A camera looks out through the middle of a ring of white LEDs, under a clear dome. Stray light from the LEDs must not reach the lens from the side.

Datum: front face of the LED board, on the lens axis.

- Lens: 14 mm in diameter, its front 14.9 mm ahead.
- LEDs: 5 mm in diameter, on a 37 mm circle.
- Board: 1.6 mm thick, loose on a metal cradle. Behind it lies the camera module, also loose. This piece must clamp both; board and cradle can be drilled to suit.
- Dome: inner radius 32.5 mm about a point 10.1 mm behind the datum. The whole head swings under it.
- The lens is screwed in last, from the front, and turned to focus.
- Parts held weigh a few grams. Dry, closed space.
- One per camera, 120 a year.

A thick sleeve round the lens both shades and clamps. It is 29 mm across, 1.5 mm inside the LEDs, and 14 mm long, so the lens stands 0.9 mm proud and its view is not cut. The 14.5 mm bore lets the lens turn for focusing, with a chamfer to start it.

Two M2 screws, diagonally opposite, clamp the board and the module behind it. Their heads sit in slots cut from the side, over 4 mm of material. Almost 2 mm of wall remains between each slot and the bore, so no light comes through.

The front edge has a 6 mm radius. The farthest point is then 26 mm from the swing point, well inside the dome.

Dark acetal reflects little and can't scratch the lens barrel. The sleeve is turned, then milled for the slots and drilled.

The model, in CadQuery:

```python
"""Lens shroud. Keeps the LEDs' light off the lens, and clamps their board and the imager."""

import math

import cadquery as cq

SIDES = (-1, 1)
CLEAR = {1.6: 1.8, 2: 2.4, 2.5: 2.9, 3: 3.4, 4: 4.5, 5: 5.5, 6: 6.6}
COUNTERBORE = {1.6: 3.4, 2: 4.2, 3: 6.2}
LEAD_IN = 0.5
LED_BOARD_BORE = 14.5
SHROUD_D, SHROUD_L, SHROUD_NOSE, SHROUD_GRIP = 29, 14, 6, 4
SHROUD_SCREWS = [(s * 8, s * 8) for s in SIDES]

shroud = (
    cq.Workplane("XY")
    .circle(SHROUD_D / 2)
    .extrude(SHROUD_L)
    .faces(">Z")
    .edges()
    .fillet(SHROUD_NOSE)
    .faces(">Z")
    .workplane(origin=(0, 0, SHROUD_L))
    .hole(LED_BOARD_BORE)
    .faces(">Z")
    .edges(cq.selectors.RadiusNthSelector(0))
    .chamfer(LEAD_IN)
    .faces(">Z")
    .workplane(origin=(0, 0, SHROUD_L))
    .pushPoints(SHROUD_SCREWS)
    .hole(CLEAR[2])
)

# a recess for each screw's head, open to the side
recesses = (
    cq.Workplane("XY")
    .workplane(offset=SHROUD_GRIP)
    .pushPoints([(2 * x, 2 * y) for x, y in SHROUD_SCREWS])
    .slot2D(2 * math.hypot(*SHROUD_SCREWS[0]) + COUNTERBORE[2], COUNTERBORE[2], 45)
    .extrude(SHROUD_L)
)

result = shroud.cut(recesses)
```
